- Closes the front of a small key panel on a bench robot. Behind it are two push keys and a lit program number.
- The operator presses the keys through it and reads the digits through it.
- It lies on a metal frame, 57 x 57 mm with 1.5 mm corners. Datum: the middle of the frame's front face.
- The frame's opening is a cross, 44 x 26 mm over 32 x 38 mm, centred 3 mm below the datum.
- The circuit board's face lies 5.2 mm behind the frame's front.
- No screws may show.
- Indoors; fingers and wiping, many times a day.
- 300 a year.

This piece must bend under a finger, pass light and keep dirt out. A translucent white PET film does all three: the digits shine through, while the board behind stays hidden.

It is 0.5 mm thick and has no holes. The widest free span is 44 mm, over which such a film gives to a finger and springs back.

The outline repeats the frame's, 57 mm square with 1.5 mm corners, so no ledge is left to gather dirt. It also leaves the widest land for the adhesive: 6.5 mm at the sides and bottom and 12.5 mm at the top.

The film is bought with its adhesive printed on the land only, since over the opening it would stick to the keys, and is laser-cut to the outline.

The part in OpenSCAD (millimetres):

```openscad
// Key film. The membrane over both keys; the program number shines through it.
//
// The origin lies 1 mm behind the datum: the frame's front face is at z = 1, and the film lies on it.

$fn = 96;

OVERLAY_T = 0.5;
KEYS_S = 57;
KEYS_T = 1;

module panel(size, r) {
    offset(r = r) offset(delta = -r) square(size, center = true);
}

module film() {
    translate([0, 0, KEYS_T])
        linear_extrude(height = OVERLAY_T)
            panel(KEYS_S, 1.5);
}

film();
```
